- Body of a 22-bit optical encoder: it carries the bearings of the turning hub and holds the sensor board over the code disc.
- Datum: the front face of the front bearing, z = 0, on the hub's axis.
- Two bearings, 24 outside and 5 wide, with a wave washer in a 3 mm gap between their outer rings: 13 mm in all. They are bonded in.
- Hub: 17.2 across behind the bearings, with a flange 32 across from z = 17. It carries a glass disc 44 across, from z = 20 to 21.
- Board: 62 across, front face at z = 24. On a 27 mm radius it has three M3 holes at 30°, 150° and 270° and two 2 mm dowels at 0° and 180°.
- A spring mount meets the front face at two M3 screws, 15.5 above and below the axis.
- Side force up to 60 N. Low mass keeps the mount's resonance high.
- 10,000 a year.

Bearings, disc and sensor must share one axis, so the part is turned from bar. Aluminium 6061-T6 keeps it light on its spring mount. It grows more than the bearings' steel, but the rings are bonded.

The bore is 24.03, 13 deep, and ends on a shoulder with a 21.5 hole that stops the rear ring and passes the hub. Behind it a 47 mm cup from z = 16 gives the disc 1.5 mm all round and the hub's flange 1 mm in front.

Outside, a 38 mm nose is enough for the bearings. Its wall is 7 mm, and the M3 threads of the mount sit in the middle of it with about 2 mm on each side. From z = 12 the body widens to the board's 62 mm.

The rear rim has three M3 threads to clamp the board and two reamed 1.98 holes for pressed dowels. The dowels place the sensor over its track; screws in clearance holes couldn't.

The model, in CadQuery:

```python
"""Encoder base."""

import math
import cadquery as cq

PITCH = {3: 0.5, 4: 0.7, 5: 0.8, 6: 1}
TAP_L = {3: 6.6, 4: 9.5, 5: 9.5, 6: 15}  # depth of blind threads
ENCODER_BEARING = (15, 24, 5)
PAIR_GAP = 3  # a wave washer between the outer rings preloads the pair back to back
BASE_D, BASE_NOSE_D, BASE_NOSE_L, BASE_CUP_D, BASE_L = 62, 38, 12, 47, 24
BOARD_SCREW_R = 27
BOARD_SCREW_ANGLE = 30
BOARD_PIN_IN = 4
BOARD_PIN_SEAT = 1.98
FLEX_SCREW_Y = 15.5


def lean(length, angle):
    return length * math.tan(math.radians(angle))


def turned(*points):
    """A solid turned about Z from a closed contour of (r, z) points."""
    return cq.Workplane("XZ").polyline(points).close().revolve(360, (0, 0, 0), (0, 1, 0))


def forward(z):
    """A plane that looks forward, toward -z; its y is the part's -y."""
    return cq.Plane(origin=(0, 0, z), xDir=(1, 0, 0), normal=(0, 0, -1))


def drill_l(d):
    """Depth of the tap drill's full diameter."""
    return TAP_L[d] + 2 * PITCH[d]


def drilled(d, depth):
    """A blind hole under z = 0, with the drill's point."""
    return turned((0, 0), (d / 2, 0), (d / 2, -depth), (0, -depth - lean(d / 2, 31)))


def tapped(d):
    drill_r = (d - PITCH[d]) / 2
    return turned(
        (0, 0),
        (d / 2, 0),
        (d / 2, -TAP_L[d]),
        (drill_r, -TAP_L[d]),
        (drill_r, -drill_l(d)),
        (0, -drill_l(d) - lean(drill_r, 31)),
    )


def around(plane, hole, radius, count, start=0):
    """Copies of a hole on a circle in the plane."""
    return (
        cq.Workplane(plane)
        .polarArray(radius, start, 360, count)
        .eachpoint(lambda loc: hole.val().moved(loc), useLocalCoordinates=True)
    )


PAIR_L = 2 * ENCODER_BEARING[2] + PAIR_GAP
BASE_SEAT_D = ENCODER_BEARING[1] + 0.03
BASE_OUTSIDE = [
    (BASE_NOSE_D / 2 - 0.4, 0),
    (BASE_NOSE_D / 2, 0.4),
    (BASE_NOSE_D / 2, BASE_NOSE_L),
    (BASE_D / 2 - 0.5, BASE_NOSE_L),
    (BASE_D / 2, BASE_NOSE_L + 0.5),
    (BASE_D / 2, BASE_L),
]
BASE_CUP = [
    (BASE_CUP_D / 2 + 0.4, BASE_L),
    (BASE_CUP_D / 2, BASE_L - 0.4),
    (BASE_CUP_D / 2, PAIR_L + 3),
]
BASE_BORE = [
    (10.75, PAIR_L + 3),
    (10.75, PAIR_L),
    (BASE_SEAT_D / 2, PAIR_L),
    (BASE_SEAT_D / 2, 0.3),
    (BASE_SEAT_D / 2 + 0.3, 0),
]

top = cq.Plane(origin=(0, 0, BASE_L), xDir=(1, 0, 0), normal=(0, 0, 1))

result = (
    turned(*BASE_OUTSIDE, *BASE_CUP, *BASE_BORE)
    .cut(around(top, tapped(3), BOARD_SCREW_R, 3, BOARD_SCREW_ANGLE))
    .cut(around(top, drilled(BOARD_PIN_SEAT, BOARD_PIN_IN + 1), BOARD_SCREW_R, 2))
    .cut(around(forward(0), tapped(3), FLEX_SCREW_Y, 2, 90))
)
```
